Needed: 1,200 a year, three to a gripper. The jaw slides radially and carries the user's finger. Sizes in mm, jaw closed: x from the gripper's centre line, z from the guide's middle.

- Guide: groove 35 wide, floor at −15, arm's end at x 84. Ribs 21 apart; flanks at +4.75 (30°) and −3.5 (45°) on their crests, widening outward.
- Drive: a hook 14.6 wide on a 7 web, edges chamfered 0.5, leaning 34° inward as it rises. Square to its faces from x 0, z 0, it lies from 13.53 to 19.47, with a core up to 8.5. It spans z −14.5 to −4.8 and rises 19.3, moving the jaw 13 out.
- Cover plate: z 15 to 17, reaching x 27.2.
- Finger: M6 at x 36 and 64, 10 H7 sleeves, seat above the plate.
- Neighbouring jaws at 120°.
- Loads: hook 1,630 N down, 1,700 N up; finger 3,300 N up; 1,257 N outward at z 100.

The hook slides under load on two narrow lips, so the jaw is case-hardened 16MnCr5, milled from a block, its slot broached. The flanks, the slot's working faces and the finger seats are ground, then nickel plated.

The T-slot is 15 wide with an 8.4 neck, leaving 2.6 of bearing on each 4.5 thick lip. Fully open, about 7.9 of length still bears: 2,540 N on 41 mm² is 62 MPa.

The body is 34.5 wide and ends at x 72. Its flanks open by 8° at the nose to find the ribs. The lips end 2 below the shoulder, so the jaw can pass under a raised hook until the slot's floor stops on it. The nose is mitred to stay clear of the other jaws.

The finger pad, 20 × 44, rises to z 17.5, which is 0.5 above the plate. Pockets from below lighten the jaw; the deepest lies between the two screw holes and leaves 4.2 under the pad.

CAD program (build123d, mm):

```python
"""Jaw."""

import math
from build123d import *

RIB_GAP = 21
UPPER_FLANK = (1, 4.75, 30, 11)
LOWER_FLANK = (-1, 3.5, 45, 17)
FLANKS = (UPPER_FLANK, LOWER_FLANK)
FLANK_LEAD = 8  # degrees
GUIDE_PLAY = 0.05  # on each flank, 0.03 once the jaw is plated and the housing's ribs are anodised
M6 = (6, 1, 5)
POINT_ANGLE = 140
LEAD_IN = 0.5
JAW_W = 34.5
JAW_END = 72
JAW_BOTTOM = -14.7
JAW_SHOULDER = 14
JAW_WAIST = 20
ROOT_R, ROOT_DEPTH = 1, 0.15  # run-out for the wheel at the root of each flank
PAD_W, PAD_L, PAD_TOP, PAD_ROOT_R, PAD_CORNER = 20, 44, 17.5, 0.5, 0.7
FINGER_PITCH = 28
SLEEVE_D, SEAT_DEPTH = 10, 3  # H7 seats for centring sleeves
SEAT_D = SLEEVE_D + 0.02  # as ground: 5 microns of nickel leave 10.01
FINGER_THREAD, FINGER_DRILL = 11, 14.5  # below the seat
JAW_NOSE, MITRE_GAP = 4.5, 0.5  # the jaws never meet; the user's fingers grip the work
GREASE_X, GREASE_Z, GREASE_L, GREASE_W, GREASE_DEPTH = 48, 0.8, 36, 4, 1
PAD_X = JAW_END - PAD_L / 2
FINGER_XS = (PAD_X - FINGER_PITCH / 2, PAD_X + FINGER_PITCH / 2)
JAW_POCKETS = ((52.5, 32, 22, 6.5), (50.5, 28, 14, 12), (PAD_X, 17, 14, 28))  # x, length, width, depth: they lighten the jaw from below
JAW_POCKET_R = 4.5
WEDGE_ANGLE = 34
SLOT_FLOOR, SLOT_T, LIP_T = 19.5, 6, 4.5
SLOT_W, WEB_W = 15, 7
HOOK_ROOT_R = 0.5  # in the corners of the T-slot and at both ends of the web
HOOK_SIDE_PLAY = 0.4  # the sides don't bear, and aren't ground
NOSE_STEP, NOSE_STEP_X = 2, 11.5  # the lips end lower than the floor, so a jaw can be pushed in under the raised hook until the floor stops on it
LIP_LEAD_X, LIP_LEAD_DEPTH, LIP_LEAD_ANGLE = 8.7, 0.7, 30  # a vee across the nose leads the hook in behind the lips
SLOT_ROOF = SLOT_FLOOR - SLOT_T
LIP_FACE = SLOT_ROOF - LIP_T
SLOT_NECK = WEB_W + 2 * HOOK_ROOT_R + HOOK_SIDE_PLAY  # the lips stay clear of the web's roots
DOWN = (Align.CENTER, Align.CENTER, Align.MAX)
UP = (Align.CENTER, Align.CENTER, Align.MIN)


def point_length(d):
    return d / 2 / math.tan(math.radians(POINT_ANGLE / 2))


def flank_z(flank, y, play=0):
    """Height of a rib's flank over the middle of the guide, at y from the groove's middle."""
    way, crest, slope, _ = flank
    a = math.radians(slope)
    return way * (crest + (y - RIB_GAP / 2) * math.tan(a) + play / math.cos(a))


def root_centre(flank):
    """Middle of the run-out between the jaw's waist and a flank."""
    y = JAW_WAIST / 2 + ROOT_R - ROOT_DEPTH
    return y, flank_z(flank, y, GUIDE_PLAY - ROOT_R + ROOT_DEPTH)


def slope_plane(angle=0, z=0):
    """Across a hook: x is square to its working faces, and the normal runs up along them."""
    return Plane(Location((0, 0, z), (0, 0, angle)) * Rot(0, -WEDGE_ANGLE, 0))


def drilled(d, depth):
    """A blind hole with the drill's point, down from the current places."""
    Cylinder(d / 2, depth, align=DOWN, mode=Mode.SUBTRACT)
    with Locations((0, 0, -depth)):
        Cone(0, d / 2, point_length(d), align=DOWN, mode=Mode.SUBTRACT)


def sunk(d):
    """A 90 degree countersink, d across."""
    Cone(0, d / 2, d / 2, align=DOWN, mode=Mode.SUBTRACT)


def tapped(thread, length, depth, mouth=None):
    major, _, core = thread
    drilled(core, depth)
    Cylinder(major / 2, length, align=DOWN, mode=Mode.SUBTRACT)
    sunk(mouth or major + LEAD_IN)


def jaw_outline():
    mitre = math.radians(60)
    nose_y = (JAW_NOSE * math.sin(mitre) - MITRE_GAP) / math.cos(mitre)
    corner_x = (JAW_W / 2 * math.cos(mitre) + MITRE_GAP) / math.sin(mitre)
    side = [(JAW_END, JAW_W / 2), (corner_x, JAW_W / 2), (JAW_NOSE, nose_y)]
    with BuildSketch() as outline:
        Polygon(*side, *[(x, -y) for x, y in reversed(side)], align=None)
    return outline.sketch


side, waist = JAW_W / 2, JAW_WAIST / 2
with BuildPart() as jaw:
    extrude(Pos(0, 0, JAW_BOTTOM) * jaw_outline(), JAW_SHOULDER - JAW_BOTTOM, dir=(0, 0, 1))
    with Locations((PAD_X, 0, JAW_SHOULDER)):
        Box(PAD_L, PAD_W, PAD_TOP - JAW_SHOULDER, align=UP)
    foot = jaw.edges().filter_by_position(Axis.Z, JAW_SHOULDER - 0.01, JAW_SHOULDER + 0.01)
    fillet([e for e in foot if abs(e.center().Y) <= PAD_W / 2 + 0.01 and JAW_END - PAD_L - 0.01 < e.center().X < JAW_END - 0.01], PAD_ROOT_R)
    with BuildSketch(Plane.XY.offset(JAW_SHOULDER)):
        with Locations(*[(PAD_X + i * (PAD_L / 2 + PAD_CORNER), j * (PAD_W / 2 + PAD_CORNER)) for i in (-1, 1) for j in (-1, 1)]):
            RegularPolygon(3 * PAD_CORNER, 4)
    extrude(amount=PAD_TOP - JAW_SHOULDER, mode=Mode.SUBTRACT)

    # Guide grooves
    edges = {flank: [(y, flank_z(flank, y, GUIDE_PLAY)) for y in (waist, side)] for flank in FLANKS}
    with BuildSketch(Plane.YZ):
        Polygon(*edges[LOWER_FLANK], *reversed(edges[UPPER_FLANK]), align=None)
        with Locations(*[root_centre(flank) for flank in FLANKS]):
            Circle(ROOT_R)
        mirror(about=Plane.YZ)
    extrude(amount=JAW_END, mode=Mode.SUBTRACT)

    # The flanks open out toward the nose, to find the ribs
    for flank in FLANKS:
        way, *_, lead_x = flank
        with BuildSketch(Plane.YZ.offset(lead_x)):
            Polygon((waist, 0), *edges[flank], (side, 0), align=None)
            mirror(about=Plane.YZ)
        extrude(amount=lead_x, dir=(-1, 0, way * math.tan(math.radians(FLANK_LEAD))), mode=Mode.SUBTRACT)

    # Step and lead-in over the lips
    lips, vee = JAW_SHOULDER - NOSE_STEP, LIP_LEAD_DEPTH / math.tan(math.radians(LIP_LEAD_ANGLE))
    with BuildSketch(Plane.XZ):
        Polygon((0, lips), (LIP_LEAD_X - vee, lips), (LIP_LEAD_X, lips - LIP_LEAD_DEPTH), (LIP_LEAD_X + vee, lips), (NOSE_STEP_X, lips), (NOSE_STEP_X, JAW_SHOULDER), (0, JAW_SHOULDER), align=None)
    extrude(amount=side, both=True, mode=Mode.SUBTRACT)

    # Slanted face and T-slot for the hook
    with BuildSketch(slope_plane()):
        with Locations((LIP_FACE, 0)):
            Rectangle(JAW_W, JAW_W + 2, align=(Align.MAX, Align.CENTER))
            Rectangle(LIP_T, SLOT_NECK, align=(Align.MIN, Align.CENTER))
        with Locations((SLOT_ROOF, 0)):
            RectangleRounded(SLOT_T, SLOT_W, HOOK_ROOT_R, align=(Align.MIN, Align.CENTER))
    extrude(amount=JAW_END, both=True, mode=Mode.SUBTRACT)

    # Grease slots and pockets
    with BuildSketch(Plane.XZ.offset(waist), Plane.XZ.offset(-waist)):
        with Locations((GREASE_X, GREASE_Z)):
            SlotOverall(GREASE_L, GREASE_W)
    extrude(amount=GREASE_DEPTH, both=True, mode=Mode.SUBTRACT)
    for x, length, width, depth in JAW_POCKETS:
        with BuildSketch(Plane.XY.offset(JAW_BOTTOM)):
            with Locations((x, 0)):
                RectangleRounded(length, width, JAW_POCKET_R)
        extrude(amount=depth, mode=Mode.SUBTRACT)

    # Finger screws, each under a seat for a centring sleeve
    with Locations(*[(x, 0, PAD_TOP) for x in FINGER_XS]):
        Hole(SEAT_D / 2, SEAT_DEPTH)
        Cone(SEAT_D / 2, SEAT_D / 2 + LEAD_IN, LEAD_IN, align=DOWN, mode=Mode.SUBTRACT)
        with Locations((0, 0, -SEAT_DEPTH)):
            tapped(M6, FINGER_THREAD, FINGER_DRILL)

result = jaw.part
```
